- One of two upright side plates in a flying wing's centre body. It ties battery bay, trays and keel tube to the shells.
- Datum: y aft, z up from the chord plane. The plate's middle is 68.5 mm off the centreline.
- Shells: supplied inner surfaces; their edges lie at y −210 and 413.
- 3 mm bulkheads at y −97.5, 17.5 and 184; 3 mm spar at y 99, pushed up from below.
- 3 mm battery tray, top at z −112.
- 2 mm nose tray, top at z −4.2. 3.2 mm avionics tray, top at z 17, and −13.5 behind y 104.
- Wing-tube sleeve, 26.6 mm, at (80, 0). Keel tube, 15.9 mm, at (30, −130).
- Tee nuts for the fairing's M3 screws, with 4 mm barrels, pressed in from the inside at (−88, −122) and (−62, −122).
- Hatch rim, 5 mm deep, crosses the top edge at about y −166 and 210; 1.2 mm hatch ribs at −140, −92, 12, 113, 177 hang 8 mm down.
- Keel tube load: 325 N forward, or 500 N aft or down.
- Leads cross it.
- 400 a year.

Bulkheads, spar, trays and both tubes meet this plate, so it is one flat piece of 3 mm birch plywood. A laser cuts all its slots in one go, which keeps bulkheads, trays and tubes in line.

The plate runs from y −203 to 396 under the shells, with a keel down to z −150 round the tube. At 500 N the tube bears on 15.9 × 3 mm of wood, about 10 MPa. Two triangular windows lighten the battery bay's side. They leave a 25 mm strut between them, which leads the tube's load up to the front of the bay.

The spar's slot runs from the chord plane down, so that the spar can enter from below and two thirds of the plate's height stay whole above it. Bulkheads and trays have slots for tabs, and the front bulkhead's lower tab enters an open notch in the keel's front edge. Notches in the top edge clear the hatch's rim and ribs. The other windows save weight and pass the leads.

CAD program (CadQuery, mm):

```python
"""Longeron, drawn flat: X aft, Y up from the chord plane. The comments below keep the aircraft's axes: X along the span, Y aft, Z up."""

import math
import cadquery as cq

ROOT = 270  # where a wing comes off the centre body
WING_END = 937
ROOT_ROW = (-114, 371, 56)  # leading edge, trailing edge, thickness
END_ROW = (0, 430, 47)
CENTRE_ROW = (-236, 436, 57)
CENTRE_BLEND = (106, 110, 100)  # how far each of the three reaches along the span
EDGE = 0.8  # half the trailing edge's thickness
CAMBER = 0.08  # reflexed
HUMP_H, HUMP_W = 51, 88
CHIN_H, CHIN_W = 9, 120
SKIN = 0.9
BOND = 0.15  # glue line between frame and skin, and in printed seats
SEAM = 0.09  # half the glue line between two skins
HATCH_Y = (-168, 212)
HATCH_HALF = 100
HATCH_RIBS, HATCH_RIB = (-140, -92, 12, 113, 177), (1.2, 12, 5)  # places along Y; thickness, and depth in the middle and at the bead
HATCH_BEAD = (-9.4, -7.6)  # this and the next lie so far outside the hatch's edge
RIM = (-6, 9)
PLY = 3
SLOT = PLY + 0.15
TAB = 16
TEE_NUTS = {2: (8, 3, 2.8), 3: (10, 4, 2.8)}
RAIL = 7  # wood left between a window and the skin
SPAR_Y = 99
LONGERON_X = 68.5
LONGERON_Y = (-203, 396)
BAY_Y = (-97.5, 17.5)  # the battery bay's bulkheads
REAR_BULKHEAD_Y = 184
BATTERY_FLOOR, KEEL_Z = -112, -131
ANCHOR_Y = 30
ANCHOR_Z = -130
ANCHOR_HOLE = 16
LOBE_Y, LOBE_Z = ANCHOR_Y + 22, ANCHOR_Z - 20  # the keel round it
JOINER_Y = 80
JOINER_D = 25
SLEEVE_PLAY, SLEEVE_WALL = 0.2, 0.7  # sleeves come wound to their joiner's size, and are bonded in line with it through them
HEAD_Z = -95
CHEEK_TOP = 60.5
BRIDGE_T = 4.76
NECK_H = 13
SPIGOT_FLANGE = 2
HEAD_PLATE_T = 9.53
HEAD_ARM_T = 3
GIMBAL_H = 19
DAMPER_H = 15
BRIDGE_TOP = HEAD_Z + CHEEK_TOP + BRIDGE_T
PAN_BASE = BRIDGE_TOP + NECK_H + GIMBAL_H
HEAD_PLATE_Z = PAN_BASE + SPIGOT_FLANGE
NOSE_TRAY_Z = HEAD_PLATE_Z + HEAD_PLATE_T - HEAD_ARM_T - DAMPER_H
BELLY_SCREWS = [(-88, -122), (-62, -122), (172, -140)]
WELL_FLOOR = 20
WELL_WALL = 2
BLOWER_H = 28
BLOWER_GAP = 3.5
NOSE_TRAY_T = 2
TRAY_T = 3.2
TRAY_Z = 17
DECK_Z = WELL_FLOOR - WELL_WALL - BLOWER_GAP - BLOWER_H

SHEET = cq.Plane.XY(origin=(0, 0, -PLY / 2))  # the plywood's lower face


def fade(x, width):
    return math.exp(-(abs(x) / width) ** 2.4)


def station(x):
    """Leading edge, trailing edge and thickness of the centre body and inner wing at x."""
    wing = [a + (b - a) * (abs(x) - ROOT) / (WING_END - ROOT) for a, b in zip(ROOT_ROW, END_ROW)]
    return [v + (centre - v) * fade(x, width) for v, centre, width in zip(wing, CENTRE_ROW, CENTRE_BLEND)]


def airfoil(u, thickness, side):
    """Height of the upper (side 1) or depth of the lower (side -1) surface at the fraction u of the chord."""
    return thickness * math.sqrt(u) * (1 - u) * (1.66 - 0.95 * u + 0.55 * u * u) * (1 + side * CAMBER * (1 - 1.5 * u)) + EDGE * u


def surface(x, t, side):
    """A point of the outer surface; t runs from 0 at the leading edge to 1 at the trailing edge."""
    lead, trail, thickness = station(x)
    u = math.sin(t * math.pi / 2) ** 2
    if side > 0:
        s = x / (HUMP_W * (1 - 0.1 * u * u))
        swell = HUMP_H * u ** 0.6 * (1 - u ** 6) * math.exp(-0.3 * s ** 2 - 0.7 * s ** 4)
    else:
        swell = CHIN_H * (math.sqrt(u / 0.02) * math.exp(0.5 - u / 0.04) - 3 * u * (1 - u) ** 3) * fade(x, CHIN_W)
    return cq.Vector(x, lead + u * (trail - lead), side * (SEAM + airfoil(u, thickness, side) + swell))


def under(x, t, side, depth):
    """The point in the same section that lies depth under the outer surface."""
    if not depth:
        return surface(x, t, side)
    t = min(t, 0.995)
    along = surface(x, t + 1e-4, side) - surface(x, max(t - 1e-4, 0), side)
    normal = (surface(x + 0.01, t, side) - surface(x - 0.01, t, side)).cross(along).normalized() * side
    return surface(x, t, side) - cq.Vector(0, normal.y, normal.z) * (depth / (1 - normal.x ** 2))


def height(x, y, side, depth=0):
    """z of the surface that lies depth under the skin, over the place x, y."""
    low, high = 0, 1
    for _ in range(18):
        t = (low + high) / 2
        point = under(x, t, side, depth)
        low, high = (t, high) if point.y < y else (low, t)
    return point.z


def rib_edge(x, y, side):
    """Where a plate that stands along Y at x ends under the skin."""
    return side * min(side * height(x + way * PLY / 2, y, side, SKIN + BOND) for way in (-1, 1))


def steps(a, b, count, crowd=1):
    """From a to b; with crowd over 1 the steps are shorter near a."""
    return [a + (b - a) * (k / count) ** crowd for k in range(count + 1)]


SLEEVE_D = JOINER_D + SLEEVE_PLAY + 2 * SLEEVE_WALL


def rib_depth(x):
    _, middle, end = HATCH_RIB
    return middle - (middle - end) * (x / (HATCH_HALF + HATCH_BEAD[0])) ** 2


def rib_plate(x, front, rear):
    places = steps(front, rear, 26, 1.8)
    upper, lower = ([(y, rib_edge(x, y, side)) for y in places] for side in (1, -1))
    return (
        cq.Workplane(SHEET)
        .moveTo(*lower[0])
        .lineTo(*upper[0])
        .spline(upper[1:], includeCurrent=True)
        .lineTo(*lower[-1])
        .spline(lower[-2::-1], includeCurrent=True)
        .close()
        .extrude(PLY)
    )


def window(place, size, radius):
    return cq.Workplane("XY").box(*size, PLY).edges("|Z").fillet(radius).translate((*place, 0))


def rib_windows(x, spans):
    """Lightening windows, which are the cable ways too."""
    windows = []
    for front, rear in spans:
        top, bottom = (side * (min(side * rib_edge(x, y, side) for y in (front + 3, rear - 3)) - RAIL) for side in (1, -1))
        place = ((front + rear) / 2, (top + bottom) / 2)
        windows.append(window(place, (rear - front, top - bottom), min(8, (top - bottom) / 2 - 0.5)))
    return windows


def rim_notch(*ends):
    """Room in a plate's top edge, between two of its points, for the hatch's rim and bead."""
    (a, a_top), (b, b_top) = sorted(ends)
    corners = [(a, a_top - HATCH_RIB[2] - 1), (b, b_top - HATCH_RIB[2] - 1), (b, 70), (a, 70)]
    return cq.Workplane(SHEET).polyline(corners).close().extrude(PLY)


BULKHEAD_TABS = (-84, -8)
NOSE_TRAY_TABS, TRAY_TABS = (-182, -122), (44, 120)

front = BAY_Y[0] - PLY / 2
keel = (  # the battery bay's side, with a strut from the anchor tube up to its front
    cq.Workplane(SHEET)
    .polyline([(front, 0), (front, KEEL_Z), (-20, KEEL_Z), (ANCHOR_Y - 18, LOBE_Z), (LOBE_Y, LOBE_Z), (LOBE_Y, 0)])
    .close()
    .extrude(PLY)
    .edges("|Z")
    .edges("<Y")
    .fillet(16)
)
for corners in (((-80, -100), (-24, -100), (-80, -48)), ((-62, -30), (6, -93), (6, -30))):
    keel = keel.cut(cq.Workplane(SHEET).polyline(corners).close().extrude(PLY).edges("|Z").fillet(6))

longeron = rib_plate(LONGERON_X, *LONGERON_Y).union(keel)
for opening in rib_windows(LONGERON_X, [(200, 262), (274, 340)]):
    longeron = longeron.cut(opening)
for place, size in (((-40, 8), (76, 32)), ((43, -3), (26, 20)), ((61, 32), (62, 16)), ((136, 6), (50, 22)), ((-117, 11), (30, 18))):
    longeron = longeron.cut(window(place, size, 7))
for end, way in zip(HATCH_Y, (-1, 1)):
    longeron = longeron.cut(rim_notch(*[(y, rib_edge(LONGERON_X, y, 1)) for y in (end + way * (HATCH_BEAD[0] - 4), end + way * RIM[1])]))
longeron = (
    longeron
    .pushPoints([(y, rib_edge(LONGERON_X, y, 1)) for y in HATCH_RIBS])
    .rect(HATCH_RIB[0] + 2.4, 2 * rib_depth(LONGERON_X))
    .cutBlind(PLY)
    .pushPoints([(JOINER_Y, 0)])
    .circle(SLEEVE_D / 2 + 0.08)
    .cutBlind(PLY)
    .pushPoints([(ANCHOR_Y, ANCHOR_Z)])
    .circle(ANCHOR_HOLE / 2)
    .cutBlind(PLY)
    .pushPoints([(SPAR_Y, -30)])
    .rect(SLOT, 60)
    .cutBlind(PLY)
    .pushPoints([(REAR_BULKHEAD_Y, 10), (BAY_Y[0], BULKHEAD_TABS[1]), *[(BAY_Y[1], z) for z in BULKHEAD_TABS]])
    .rect(SLOT, TAB + 0.15)
    .cutBlind(PLY)
    .pushPoints([(front, BULKHEAD_TABS[0])])
    .rect(PLY + SLOT, TAB + 0.15)
    .cutBlind(PLY)
    .pushPoints([(sum(BAY_Y) / 2, BATTERY_FLOOR - PLY / 2)])
    .rect(2 * TAB + 0.15, SLOT)
    .cutBlind(PLY)
)
for tabs, tops, thickness in ((NOSE_TRAY_TABS, (NOSE_TRAY_Z, NOSE_TRAY_Z), NOSE_TRAY_T), (TRAY_TABS, (TRAY_Z, DECK_Z), TRAY_T)):
    longeron = (
        longeron
        .pushPoints([(y, top - thickness / 2) for y, top in zip(tabs, tops)])
        .rect(TAB + 0.2, thickness + 0.2)
        .cutBlind(PLY)
    )
longeron = longeron.pushPoints(BELLY_SCREWS[:2]).circle(TEE_NUTS[3][1] / 2).cutBlind(PLY)

result = longeron
```
